Most of a heater's power and control gear should be wired on the bench and dropped in as one unit. Design its carrier. Datum: the carrier's centre; x right, y rearwards.

- The base offers M4 threads at (±140, ±60). Cables run 151 mm to the right and 130.5 mm behind; stay clear.
- M4 from above: device rail (−97, 84), (−47, 84); current sensor (−10, 3.6), (−10, 47.6); transformer (−113, −50), (−51, −50); cable anchor (−106.5, 11).
- Heat sink: M4 from below at (7, 63), (103, 63). Its fins, 112 × 24 mm in plan, centre on (55, 80) and need air from below.
- Control board: M3 at (−22, −105), (118, −105), (−22, −15), (118, −15), 8.5 mm above the surface.
- Cables are tied down with 3.6 mm ties at (0, 120), (100, 120), (−45, −121), (30, −121).

The gear weighs about 2 kg. An earth stud is welded on. Keep it low; 400 a year.

Two kilograms need little strength; the carrier mostly has to hold many threads, with space below for screw heads and air. A top hat folded from 1.5 mm galvanised sheet does that: 256 mm wide, 260 mm long, 14 mm high, with 22 mm feet. Over the feet it is 300 mm, which clears the cables. Below the deck 12.5 mm stays free.

The feet have 6.5 × 4.5 mm slots, so the folded width may vary by a millimetre and the screws still find their threads.

Seven 5.4 mm holes take self-clinching M4 nuts, because once the unit is in place nobody reaches underneath. The board's four standoffs clinch into 4.2 mm holes. The heat sink's two screws come from below through 4.5 mm holes, before the unit goes in. Under its fins is a 106 × 20 mm opening, so air rises straight between them.

For the ties I cut pairs of 7 × 3 mm slots with a 5 mm bridge: anchors that cost nothing extra on the laser. Four bends finish it, and the zinc needs no paint.

The part in build123d (millimetres):

```python
"""Gear tray. A top hat that carries the electrics as one unit. Origin: middle of its top."""

from build123d import *

SIDES = (-1, 1)
CLEAR = {3: 3.4, 4: 4.5, 5: 5.5, 6: 6.6, 8: 9, 10: 11}
CLINCH_HOLE = 5.4
CLINCH_POST_D = 4.2
CASTOR_X = 140
BEND_R = 1.5
SHEET = 1.5
TERMINAL_RAIL_PITCH = 50
TRAY_W = 256
TRAY_L = 260
TRAY_H = 14
TRAY_FOOT = 22
TRAY_SCREW_PITCH = 120
SINK_AT = (55, 58)
SINK_BASE = 10
SINK_SCREW_PITCH = 96
FIN_T, FIN_H, FIN_PITCH, FIN_COUNT = 2, 24, 10, 12
SINK_W, FINS_Y = (FIN_COUNT - 1) * FIN_PITCH + FIN_T, SINK_AT[1] + SINK_BASE + FIN_H / 2
MODULE_H = 30
LUG_TUBE = 4.8
TERMINAL_RAIL_AT = (-72, 84)
SENSOR_AT = (-10, SINK_AT[1] - MODULE_H - LUG_TUBE / 2)
SENSOR_HOLES = 44
TRANSFORMER_AT = (-82, -50)
TRANSFORMER_HOLES = 62
CONTROL_AT = (48, -60)
CONTROL_HOLES = (140, 90)
ANCHOR_SIZE = (9.5, 19, 6)
TRAY_ANCHOR_AT = (-116, 11)  # the cable anchor's tunnel; it lifts the mains leads over the gear tray's shoulder
ANCHOR_SCREW = -ANCHOR_SIZE[1] / 2
TIE_BRIDGE, TIE_SLOT = 5, (7, 3)  # pairs of slots in the gear tray, for ties 3.6 wide
TIE_POINTS = {"link 1": (0, 120), "link 2": (100, 120), "supply 1": (-45, -121), "supply 2": (30, -121)}


def other_face(line, thickness):
    """The corners of a folded sheet's second face; the metal lies to the right of the line."""
    ways = [(Vector(b) - Vector(a)).normalized() for a, b in zip(line, line[1:])]
    rights = [Vector(way.Y, -way.X) for way in ways]
    points = [Vector(p) + (a + b) * thickness / (1 + a.dot(b)) for p, a, b in zip(line, rights[:1] + rights, rights + rights[-1:])]
    return [(p.X, p.Y) for p in points]


def folded(line, thickness, radius=BEND_R):
    """The section of a folded sheet with its bends; the metal lies to the right of the line."""
    other = other_face(line, thickness)
    with BuildSketch(mode=Mode.PRIVATE) as section:
        Polygon(*other, *line[::-1], align=None)
        for k in range(1, len(line) - 1):
            turn = (Vector(line[k]) - Vector(line[k - 1])).cross(Vector(line[k + 1]) - Vector(line[k])).Z
            outer, inner = (line[k], other[k]) if turn < 0 else (other[k], line[k])
            fillet(section.vertices().sort_by_distance((*inner, 0))[0], radius)
            fillet(section.vertices().sort_by_distance((*outer, 0))[0], radius + thickness)
    return section.sketch


TERMINAL_RAIL_SCREWS = [(TERMINAL_RAIL_AT[0] + s * TERMINAL_RAIL_PITCH / 2, TERMINAL_RAIL_AT[1]) for s in SIDES]
SENSOR_SCREWS = [(SENSOR_AT[0], SENSOR_AT[1] + s * SENSOR_HOLES / 2) for s in SIDES]
TRANSFORMER_SCREWS = [(TRANSFORMER_AT[0] + s * TRANSFORMER_HOLES / 2, TRANSFORMER_AT[1]) for s in SIDES]
TRAY_NUTS = [*TERMINAL_RAIL_SCREWS, *SENSOR_SCREWS, *TRANSFORMER_SCREWS, (TRAY_ANCHOR_AT[0] - ANCHOR_SCREW, TRAY_ANCHOR_AT[1])]
SINK_SCREWS = [(SINK_AT[0] + s * SINK_SCREW_PITCH / 2, SINK_AT[1] + SINK_BASE / 2) for s in SIDES]

foot, edge = SHEET - TRAY_H, TRAY_W / 2
line = [(-edge - TRAY_FOOT, foot), (-edge, foot), (-edge, 0), (edge, 0), (edge, foot), (edge + TRAY_FOOT, foot)]
with BuildPart() as tray:
    extrude(Plane.XZ * folded(line, SHEET), TRAY_L / 2, both=True)
    with BuildSketch():
        with GridLocations(2 * CASTOR_X, TRAY_SCREW_PITCH, 2, 2):
            SlotOverall(CLEAR[4] + 2, CLEAR[4])
        with Locations(TRAY_NUTS):
            Circle(CLINCH_HOLE / 2)
        with Locations(CONTROL_AT), GridLocations(*CONTROL_HOLES, 2, 2):
            Circle(CLINCH_POST_D / 2)
        with Locations(SINK_SCREWS):
            Circle(CLEAR[4] / 2)
        with Locations((SINK_AT[0], FINS_Y)):  # air rises between the fins
            RectangleRounded(SINK_W - 6, FIN_H - 4, 3)
        with Locations(*TIE_POINTS.values()), GridLocations(0, TIE_BRIDGE + TIE_SLOT[1], 1, 2):
            SlotOverall(*TIE_SLOT)
    extrude(amount=-TRAY_H, mode=Mode.SUBTRACT)

result = tray.part
```
